- Job: the turning table of a charging base. A camera is screwed onto it and turns with it.
- Datum: the turning axis, heights from the table top under the base.
- Below: a motor bell with its face at z = 30, four 2.7 mm screw holes on a 21 mm radius, at 45° and every 90° from there, and a central pilot 22 mm across and 1.5 mm high. Wires leave the pilot's bore toward +x.
- Above: the camera rests on a 1 mm rubber ring, radii 29 to 37, with its underside at z = 37. It screws onto a knurled 1/4-20 stud on the axis. Round the stud, the camera's metal boss, 14 mm across, ends at z = 36.1. It meets the part's top once the ring is squeezed by 0.1 mm, and then takes the stud's pull.
- Three sprung contact pins, each in an insulating sleeve 3 mm in diameter, stand at radii 16, 20.5 and 25 along +x.
- Around it: a housing with an opening of 43.5 mm radius.
- A lock pin, 4 mm thick at z = 26.3, slides inward until its tip is at radius 40. It must hold the part while the camera is tightened by hand, about 1 N·m.
- Other loads: 100 N down, 6.5 mm off the axis.
- 30,000 a year.

The flat top, the drive's seat and a catch for the lock pin come out of one die in aluminium A380. The top is 2 mm thick, at z = 36, and 3.4 mm thick in the middle where the stud is pressed in. Radius 43 leaves 0.5 mm to the housing.

Underneath, four bosses and a pilot ring meet the bell. They are machined, so that the top runs true. The pilot ring is open toward +x, which lets the wires out to the contact pins.

Four teeth hang down to z = 24.3 at radii of about 38.5 to 42.4, so the pin finds one within a quarter turn. At 1 N·m the pin pushes with about 24 N, 7.7 mm below the tooth's root. That root is about 3.5 × 4.4 mm and sees some 21 MPa.

Four low ribs and a short skirt stiffen the disc. The bell's screw holes run right through, hidden under the camera.

CAD program (CadQuery, mm):

```python
"""Platter. Carries the camera on the base drive"""

import math
import cadquery as cq

DRAFT_OUT = 1.5  # die castings, outside and deep cores
DRAFT_LOW = 5  # die castings, shallow pockets
THREAD, THREAD_CORE = 2.5, 2.05
ROOT = 0.5  # inside corners of castings and mouldings
LEAD_IN = 0.4  # at the mouth of a bored pilot

# The base drive
SHAFT = 17
HEAD = SHAFT + 5
HEAD_HEIGHT = 1.5  # the shaft's head is the pilot in the driven link
BELL_CIRCLE = 21
BELL_ANGLES = (45, 135, 225, 315)

BASE_OUTPUT = 30
PLATTER_R, PLATTER_TOP, PLATTER_SKIN, PLATTER_SKIRT = 43, 36, 2, 32
CONTACT_RADII, CONTACT_PIN_D = (16, 20.5, 25), 3  # feed, ground and commands
TRIPOD = 6.35  # 1/4-20 UNC
LOCK_Z = 26.3
LOCK_PIN_D = 4
LOCK_TOOTH = (38.5, 42.6, 3)


def slope(degrees):
    return math.tan(math.radians(degrees))


def polar(radius, degrees):
    return radius * math.cos(math.radians(degrees)), radius * math.sin(math.radians(degrees))


def turned(*points):
    """Revolves (radius, z) points about the z axis."""
    return cq.Workplane("XZ").polyline(points).close().revolve(360, (0, 0, 0), (0, 1, 0))


def ring(inner, outer, root, tip, draft):
    """An annular wall between two radii, which hold at its tip."""
    more = abs(tip - root) * slope(draft)
    return turned((inner, tip), (outer, tip), (outer + more, root), (inner - more, root))


def post(place, d, root, tip, draft):
    """A round post; d holds at the tip."""
    height = root - tip
    cone = cq.Solid.makeCone(d / 2 + height * slope(draft), d / 2, height, cq.Vector(*place, root), cq.Vector(0, 0, -1))
    return cq.Workplane(obj=cone)


def rib(start, end, width, root, tip, draft, angle=0):
    """A straight radial rib, or a pocket, from one radius to another; its sizes hold at the tip."""
    more = abs(tip - root) * slope(draft)
    return (
        cq.Workplane("XY", origin=((start + end) / 2, 0, root))
        .rect(end - start + 2 * more, width + 2 * more)
        .workplane(offset=tip - root)
        .rect(end - start, width)
        .loft(ruled=True)
        .rotate((0, 0, 0), (0, 0, 1), angle)
    )


def pilot_bore(pilot, seat, depth):
    """Takes a pilot with 0.03 of play, and has a lead-in at its seat."""
    r = (pilot + 0.03) / 2
    return turned((0, seat - 1), (r + LEAD_IN, seat - 1), (r + LEAD_IN, seat), (r, seat + LEAD_IN), (r, seat + depth), (0, seat + depth))


STUD_SEAT = PLATTER_TOP - 3.4

skin = PLATTER_TOP - PLATTER_SKIN
platter = turned(
    (0, PLATTER_TOP), (PLATTER_R - 0.6, PLATTER_TOP), (PLATTER_R - 0.15, PLATTER_TOP - 0.5), (PLATTER_R, PLATTER_SKIRT), (PLATTER_R - 1.6, PLATTER_SKIRT),
    (PLATTER_R - 1.8, skin - 0.6), (PLATTER_R - 2.4, skin), (5.4, skin), (5, STUD_SEAT), (0, STUD_SEAT),
)

# Under the table: four bosses for the bell, and the pilot ring, which is open to +x for the leads
bore = HEAD / 2
for angle in BELL_ANGLES:
    platter = platter.union(post(polar(BELL_CIRCLE, angle), 5.2, skin + 0.3, BASE_OUTPUT, DRAFT_LOW))
platter = (
    platter.union(ring(bore - 0.15, bore + 1.7, skin + 0.3, BASE_OUTPUT, DRAFT_LOW))
    .cut(rib(bore - 3, bore + 4, 6, BASE_OUTPUT - 0.1, skin, DRAFT_LOW))
    .cut(pilot_bore(HEAD, BASE_OUTPUT, HEAD_HEIGHT + 0.3))
)

inner, outer, width = LOCK_TOOTH
for angle in BELL_ANGLES:
    platter = platter.union(rib(bore + 1, PLATTER_R - 1.2, 1.5, skin + 0.3, PLATTER_SKIRT + 0.3, DRAFT_LOW, angle))
    platter = platter.union(rib(inner, outer - 0.2, width, skin + 0.3, LOCK_Z - LOCK_PIN_D / 2, DRAFT_OUT, angle))

# Rounds the feet of all walls, ribs and bosses that stand on the skin
platter = platter.edges(
    cq.selectors.BoxSelector((-50, -50, skin - 0.01), (50, 50, skin + 0.01))
).fillet(ROOT)

# The camera's screw and the contact pins
top = cq.Workplane("XY", origin=(0, 0, PLATTER_TOP))
platter = platter.copyWorkplane(top).pushPoints([(0, 0)]).hole(TRIPOD)
platter = platter.copyWorkplane(top).pushPoints([(r, 0) for r in CONTACT_RADII]).hole(CONTACT_PIN_D)

# The holes for the bell's screws are drilled through, and lie under the camera
output = cq.Workplane(cq.Plane((0, 0, BASE_OUTPUT), (1, 0, 0), (0, 0, -1)))
platter = (
    platter.copyWorkplane(output)
    .pushPoints([polar(BELL_CIRCLE, angle) for angle in BELL_ANGLES])
    .cboreHole(THREAD_CORE, THREAD, 4.2)
)

result = platter
```
